Two lifting nuts stand 170 mm apart and must turn at equal speed in opposite directions. Each carries one of these gears, and the pair mesh with each other. One of them is also driven by a 25-tooth pinion of module 2 and 20 degrees, 18 mm wide, at a centre distance of 110 mm. The nut offers a 64 mm flange with six M4 threads on a 55 mm circle and a 42 mm spigot 8 mm high. Above the flange there are 23 mm up to a plate that comes down over the gear, but only 17 mm within 20 mm of the axis. Drive torque is 41 Nm, twice that at peak, at about 180 rpm for a few seconds per lift. The gears run open in a dusty warehouse with grease; 400 are needed a year.

The two centre distances fix the teeth: module 2 and 170 mm between equal gears means 85 teeth, and (85 + 25) x 2/2 gives the pinion's 110 mm. I hob them in 42CrMo4, whose flanks stand up to open running.

At the pinion the tooth force is 41 Nm/85 mm = 480 N. On a 16 mm face that bends a tooth with about 480/(16 x 2 x 0.44) = 34 MPa, and double at peak. The pinion is 2 mm wider, so small height errors don't matter.

The 42 mm bore centres the gear on the spigot. Six M4 screws carry the torque by friction, and their heads sink into 5 mm counterbores, clear of the plate above. Their pattern is turned against the teeth so that the gears mesh.

Nine 25 mm holes on a 116 mm circle take out 0.55 kg and leave 12 mm of rim under the tooth roots. Each tooth is thinned by 0.12 mm for backlash.

The part in build123d (millimetres):

```python
"""Lift gear."""

import math
from build123d import *

BOTH = (-1, 1)
CLEAR = {3: 3.4, 4: 4.5, 5: 5.5, 6: 6.6, 8: 9}  # ISO 273 medium
COUNTERBORE = {4: (8, 5), 5: (10, 6), 6: (11, 7), 8: (14, 9)}
LEAD_IN = 0.5


def circle_of(circle, count, first=0, centre=(0, 0)):
    """Evenly spaced points on a bolt circle."""
    turns = [math.radians(first + 360 * k / count) for k in range(count)]
    return [(centre[0] + circle / 2 * math.cos(t), centre[1] + circle / 2 * math.sin(t)) for t in turns]


def at_height(points, z):
    return [(x, y, z) for x, y in points]


MODULE, BACKLASH = 2, 0.12
NUT_SPIGOT_D = 42
GEAR_TEETH, GEAR_FACE, GEAR_BOLTS, GEAR_HOLES, GEAR_HOLE_D = 85, 16, (55, 6, 0), (116, 9, 30), 25
LIFT_MESH_ANGLE = 210


def seat(d, depth=None):
    """A fitting bore with its lead-in, at each current location."""
    Hole(d / 2, depth)
    Cone(d / 2, d / 2 + 2 * LEAD_IN, 2 * LEAD_IN, mode=Mode.SUBTRACT)


def counterbored(d, depth=None):
    CounterBoreHole(CLEAR[d] / 2, COUNTERBORE[d][0] / 2, depth or COUNTERBORE[d][1])


def gear_outline(teeth):
    """Involute spur teeth of 20 degrees, one of them on +x."""
    pitch, pressure = MODULE * teeth / 2, math.radians(20)
    base, root, tip = pitch * math.cos(pressure), pitch - 1.25 * MODULE, pitch + MODULE
    foot = max(base, root + 0.3 * MODULE)

    def half(r):
        roll = math.acos(base / r)
        return (math.pi * MODULE / 2 - BACKLASH) / (2 * pitch) + math.tan(pressure) - pressure - math.tan(roll) + roll

    def point(r, turn):
        return r * math.cos(turn), r * math.sin(turn)

    step, flare, edges = 2 * math.pi / teeth, half(foot) + 0.18 * MODULE / root, []
    for at in (k * step for k in range(teeth)):
        rising, falling = ([point(r, at + s * half(r)) for r in (foot, pitch, tip)] for s in BOTH)
        edges += [Edge.make_line(point(root, at - flare), rising[0]), Edge.make_three_point_arc(*rising), Edge.make_line(rising[2], falling[2]),
                  Edge.make_three_point_arc(*falling[::-1]), Edge.make_line(falling[0], point(root, at + flare)), Edge.make_line(point(root, at + flare), point(root, at + step - flare))]
    return Face(Wire(edges))


with BuildPart() as gear:
    extrude(gear_outline(GEAR_TEETH), amount=GEAR_FACE)
    with Locations(Plane.XY.offset(GEAR_FACE), -Plane.XY):
        seat(NUT_SPIGOT_D)
    with Locations(*at_height(circle_of(*GEAR_BOLTS[:2], -LIFT_MESH_ANGLE), GEAR_FACE)):
        counterbored(4)
    with Locations(*circle_of(*GEAR_HOLES)):
        Hole(GEAR_HOLE_D / 2)

result = gear.part
```
